Design the lower half of the gearbox that turns a robot vacuum cleaner's left side brush at 150 rpm, with 0.04 N m at most, in dust and hair. From the brush axis and the joint face (x rearward, y outward, depth downward), the 8 mm output shaft leaves through an 11.4 mm hole in the chassis and must be guided down to about 15 deep; its 24 mm gear thrusts at 10.5 deep, a 2 mm pin at 12.4, -12.5 carries a 19.2 mm gear that also ends at 10.5, and a motor 20.4 across, 15.4 over its flats and 25 long lies along x from 24.6 at y 0. The motor's front boss is 6.4 across and its rear one 10, its terminals stand 7.5 to each side of its axis, and its shaft carries an 8.2 mm worm from x 6.4 to 18.4. Chassis posts for 2.9 mm screws stand at 4, 18.4 and -8.2, -16.8, their tops 1.6 below the joint, the chassis floor leaves 13.2 of depth round the shaft, and the upper half has recesses 3.8 across and 0.9 deep at -17.3, 0 and 38, 14.9, through which 2.2 mm screws reach 4.5 deep, and a 3.9 mm pin that steadies the output gear from inside, down to 10.5. Yearly need: 60,000.

Acetal lets the housing be its own bearing. The gear's teeth push the shaft with 40 / (11.2 × cos 20°) = 3.8 N, and the 8.2 mm bore guides it over 4.4 mm. The teeth mesh above the bore, but the upper half's pin takes a share there, so the pressure is about 3.8 / (8 × 4.4) = 0.1 MPa even if the bore bears the whole push, and a bush would only add cost.

The case is injection moulded and parts at the joint face. The gear rooms are 11 mm deep over a 2 mm bottom, which just clears the chassis floor. An 11 mm sleeve carries the bore on through the chassis hole to 15.1 mm. Inside, raised faces at 10.7 mm stand 0.2 mm from both gears and take their thrust.

Ribs that stand 0.15 mm into the motor's flats and ends crush when the halves close, so that the motor neither turns nor rattles in its looser pocket. Pocket and can may each be 0.1 mm off. Ribs 0.04 mm in would leave some motors 0.2 - 2 × 0.04 = 0.12 mm loose, while these still squeeze the loosest by 2 × 0.15 - 0.2 = 0.1 mm. That takes ribs on both sides, so the upper half's designer is asked for the same ones, also 0.15 mm in. Those on the flats are only 2 mm long at each end, with a crest 0.2 mm wide. Pressed in by 0.15 mm, each bears on 2.2 × 0.37 mm, so the screws can crush the four in each half with about 4 × 2.2 × 0.37 × 65 = 210 N. Two ribs 21 mm long with a crest of 0.5 mm would need about 2 × 21.2 × 0.67 × 65 = 1,850 N. Two screw bosses end in spigots that locate the upper half. Two ears, 1.6 mm thick, rest on the chassis posts, and the same screws can clamp both halves there.

The model, in FreeCAD:

```python
"""Left brush case, drawn upside down: z is the depth below the joint face."""

import math
import FreeCAD as App
import Part
from FreeCAD import Vector

WALL, THIN, RIB = 2, 1.6, 1.2
DRAFT, FINE_DRAFT, SHUT_DRAFT = 1, 0.6, 3  # the last on edges along which cavity and core shut
THIN_R = THIN / 2
RIB_R = 0.6
PLAY = 0.2  # running fits of mouldings, on the diameter
WORM_M = 0.6
WORM_D = 7
WORM_WHEEL = 30
SPUR_M = 0.8
PINION = 16
WORM_OFFSET = (WORM_D + WORM_M * WORM_WHEEL) / 2
GEAR_ROOM, PINION_END = 0.8, 10.5
DEEP = 11
MOTOR_GAP = 12.2
TAIL_EDGE = 1.5
MOTOR_PLAY, CRUSH, CAN_R = 0.4, 0.15, 0.6  # round the can, what the ribs stand into it, and the corners of its pocket
GEAR_PIN = 2
MOTOR_BOSS = 6.4
TAIL_BOSS = 10
TEETH, ANGLE = 28, -45.25
MOTOR_D, MOTOR_FLAT, MOTOR_L, POLES = 20.4, 15.4, 25, 7.5  # flat-sided size 130 motor, 52.5 to 1
LUGS = [(-17.3, 0, 180), (38, 14.9, 90)]
BRUSH_BOX_Z, BRUSH_EARS = 30.5, [(4, 18.4, 78), (-8.2, -16.8, -116)]
BRUSH_SHAFT_D = 8
RECESS_Z = 15.3
LARGE_HOLE, LARGE_BOSS = 3.3, 6.4
SMALL_PILOT, SMALL_BOSS = 1.75, 5
Y, Z = Vector(0, 1, 0), Vector(0, 0, 1)


def lean(height, draft=DRAFT):
    return abs(height) * math.tan(math.radians(draft))


def polar(r, angle):
    return r * math.cos(math.radians(angle)), r * math.sin(math.radians(angle))


def placed(shape, x, y, angle=0):
    return shape.rotated(Vector(), Z, angle).translated(Vector(x, y, 0))


def lying(shape, x):
    """A shape drawn along z, laid along the x axis from x."""
    return shape.rotated(Vector(), Y, 90).translated(Vector(x, 0, 0))


def peg(d, root, tip, draft=DRAFT):
    """A round boss or cored hole, d across at its tip and wider by the draft at its root."""
    wide = d / 2 + lean(tip - root, draft)
    if tip > root:
        return Part.makeCone(wide, d / 2, tip - root, Vector(0, 0, root))
    return Part.makeCone(d / 2, wide, root - tip, Vector(0, 0, tip))


def bore(d, z0, z1):
    return Part.makeCylinder(d / 2, z1 - z0, Vector(0, 0, z0))


def cored(d, mouth, bottom):
    """A deep hole formed by a drafted pin, d across at its bottom."""
    return peg(d, mouth, bottom, FINE_DRAFT)


def lead_in(d, z, way, size=0.4):
    """The chamfer at the mouth of a hole that runs from z in the given way."""
    return peg(d - 0.2, z - way * 0.1, z + way * (size + 0.1), 45)


def oblong(w, l, r, z):
    """The outline of a rectangle with corners r, at the height z."""
    x, y = w / 2 - r, l / 2 - r
    corners = [Vector(x, y, z), Vector(-x, y, z), Vector(-x, -y, z), Vector(x, -y, z)]
    if not r:
        return Part.makePolygon(corners + corners[:1])
    arcs = [Part.makeCircle(r, corner, Z, 90 * i, 90 * i + 90) for i, corner in enumerate(corners)]
    edges = []
    for i, arc in enumerate(arcs):
        edges += [Part.makeLine(arcs[i - 1].Vertexes[-1].Point, arc.Vertexes[0].Point), arc]
    return Part.Wire(edges)


def pad(w, l, r, root, tip, draft=DRAFT):
    """A block, rib or pocket, w by l with corners r at its tip and wider by the draft at its root."""
    grow = lean(tip - root, draft)
    foot = oblong(w + 2 * grow, l + 2 * grow, r + grow if r else 0, root)
    return Part.makeLoft([foot, oblong(w, l, r, tip)], True, True)


def level(body, z):
    """The edges that lie at the height z."""
    return [e for e in body.Edges if abs(e.BoundBox.ZMin - z) < 0.001 and abs(e.BoundBox.ZMax - z) < 0.001]


# The compound gear's centre, the worm's height and the motor's face
centre = polar(SPUR_M * (PINION + TEETH) / 2, ANGLE)
worm_y = centre[1] + WORM_OFFSET
face = centre[0] + MOTOR_GAP

WORM_TIP_D = WORM_D + 2 * WORM_M
output_d = SPUR_M * (TEETH + 2) + 2 * GEAR_ROOM
compound_d = WORM_M * (WORM_WHEEL + 2) + 2 * GEAR_ROOM
middle = (face + MOTOR_L / 2, worm_y)
roof = (MOTOR_FLAT + MOTOR_PLAY) / 2


def lug(place, width, height):
    """An ear at (x, y) that reaches back into the wall, which lies against its angle."""
    ear = pad(width + 3.2, width, width / 2 - 0.05, -1, height)
    return placed(ear.translated(Vector(-1.6, 0, 0)), *place)


def motor_notches():
    """For the motor's two bosses, and a slot in which its terminals stand free."""
    front = lying(Part.makeCylinder((MOTOR_BOSS + 0.1) / 2, 4), -MOTOR_L / 2 - 3)
    tail = lying(Part.makeCylinder((TAIL_BOSS + MOTOR_PLAY) / 2, 4), MOTOR_L / 2 - 1)
    slot = pad(3.6, 2 * POLES + 2.4, 0, -1, 1.8, SHUT_DRAFT).translated(Vector(MOTOR_L / 2 + 1, 0, 0))
    room = pad(MOTOR_L + 5, 40, 0, -1, TAIL_BOSS / 2 + 1, SHUT_DRAFT)
    notches = [front.common(room), tail.fuse(slot).common(room)]
    return [placed(notch.Solids[0], *middle) for notch in notches]


def rooms(wall, root, top):
    """The rooms of the gears and the worm, drawn 1 mm too high and cut off level at the top."""
    grow = wall - lean(1)
    output = peg(output_d + 2 * grow, root, top + 1)
    compound = peg(compound_d + 2 * grow, root, top + 1)
    worm = pad(compound_d - 2.8 + 2 * grow, WORM_TIP_D + 2 + 2 * grow, 1 + grow, root, top + 1)
    room = output.fuse(placed(compound, centre[0], centre[1], 90))
    room = room.fuse(placed(worm, centre[0] + 1.2, worm_y))
    room = room.cut(Part.makeBox(200, 200, 20, Vector(-100, -100, top))).Solids[0]
    return room.makeFillet(THIN_R + wall / 2, level(room, top)).Solids[0]


def barrel(wall, root):
    length, r = MOTOR_L + MOTOR_PLAY + 2 * wall, (MOTOR_D + MOTOR_PLAY) / 2 + wall
    can = pad(length, 40, 0, root, roof + wall, FINE_DRAFT)
    if wall:
        can = can.makeChamfer(TAIL_EDGE, [e for e in level(can, roof + wall) if e.CenterOfMass.x > length / 2 - 0.01])
        can = can.common(lying(Part.makeCone(60, 0, 60), length / 2 + r - TAIL_EDGE - 60))
    can = can.common(lying(Part.makeCylinder(r, 60), -30)).Solids[0]
    if not wall:
        can = can.makeFillet(CAN_R, [e for e in can.Edges if e.CenterOfMass.z > 0 and e.BoundBox.XLength < 1])
    return placed(can.Solids[0], *middle)


# The walls round gears, worm and motor, cut off level at the parting; this deep half takes the screws
walls = [barrel(THIN, -1)]
for place in LUGS:
    walls.append(lug(place, SMALL_BOSS, WALL))
    walls.append(placed(peg(SMALL_BOSS, -1, 7), *place))
    walls.append(placed(pad(3.6, WALL, 0, -1, 6.5).translated(Vector(-3, 0, 0)), *place))
for place in BRUSH_EARS:
    walls.append(lug(place, LARGE_BOSS + 0.6, THIN))
half = rooms(THIN, -1, DEEP + WALL)
for wall in walls:
    half = half.fuse(wall)
half = half.cut(Part.makeBox(200, 200, 20, Vector(-100, -100, -20)))
for room in [rooms(0, -1, DEEP), barrel(0, -1)] + motor_notches():
    half = half.cut(room)

# Crush ribs: the screws clamp them on the can's flats, which take its torque, and against both its ends; those on the flats are short and narrow, to crush easily
added = []
flat_rib = pad(2, 0.2, 0, roof + 0.3, MOTOR_FLAT / 2 - CRUSH, 30)
end_rib = Part.makeCone(RIB / 2 - 0.3, RIB / 2, 1, Vector(0, 0, roof - 3)).fuse(
    Part.makeCylinder(RIB / 2, 2.3, Vector(0, 0, roof - 2))).Solids[0]
for side in (-1, 1):
    for y in (worm_y - 0.3 * MOTOR_FLAT, worm_y + 0.3 * MOTOR_FLAT):
        added.append(placed(flat_rib, middle[0] + side * (MOTOR_L - 6) / 2, y))
        added.append(placed(end_rib, middle[0] + side * (MOTOR_L + RIB - 2 * CRUSH) / 2, y, 90))

# Seat of the gear pin
added.append(placed(peg(5, DEEP + 1, PINION_END + PLAY), *centre))
holes = [placed(bore(GEAR_PIN + 0.05, 0, DEEP + 1.1), *centre)]

# Screws, each in a spigot that locates the halves
for x, y, angle in LUGS:
    added.append(placed(peg(3.6, 1, -0.7, 5), x, y))
    holes.append(placed(cored(SMALL_PILOT - 0.05, -1, 5.8), x, y))
for x, y, angle in BRUSH_EARS:
    holes.append(placed(bore(LARGE_HOLE, -1, WALL + 1), x, y))

# Bearing of the brush shaft, with a fillet round its foot
bearing_r, seat, top = (BRUSH_SHAFT_D + 3) / 2, PINION_END + PLAY, BRUSH_BOX_Z - RECESS_Z - 0.1
foot_z = DEEP + WALL + RIB_R
foot_r = bearing_r + lean(top - foot_z) + RIB_R / math.cos(math.radians(DRAFT))
foot = []
for angle in (180 + DRAFT, 225 + DRAFT / 2, 270):
    x, z = polar(RIB_R, angle)
    foot.append(Vector(foot_r + x, 0, foot_z + z))
outline = Part.makePolygon([
    foot[0],
    Vector(bearing_r, 0, top),
    Vector(0, 0, top),
    Vector(0, 0, seat),
    Vector(bearing_r, 0, seat),
    Vector(bearing_r + lean(DEEP + 1 - seat), 0, DEEP + 1),
    Vector(foot_r, 0, DEEP + 1),
    foot[2],
])
section = Part.Face(Part.Wire(outline.Edges + [Part.Arc(foot[2], foot[1], foot[0]).toShape()]))
added.append(section.revolve(Vector(), Z, 360))
holes.append(cored(BRUSH_SHAFT_D + PLAY, DEEP - 1, BRUSH_BOX_Z - RECESS_Z))
holes.append(lead_in(BRUSH_SHAFT_D + PLAY + 0.1, PINION_END + PLAY, 1, 0.3))

for part in added:
    half = half.fuse(part)
for hole in holes:
    half = half.cut(hole)
result = half
Part.show(result)
```
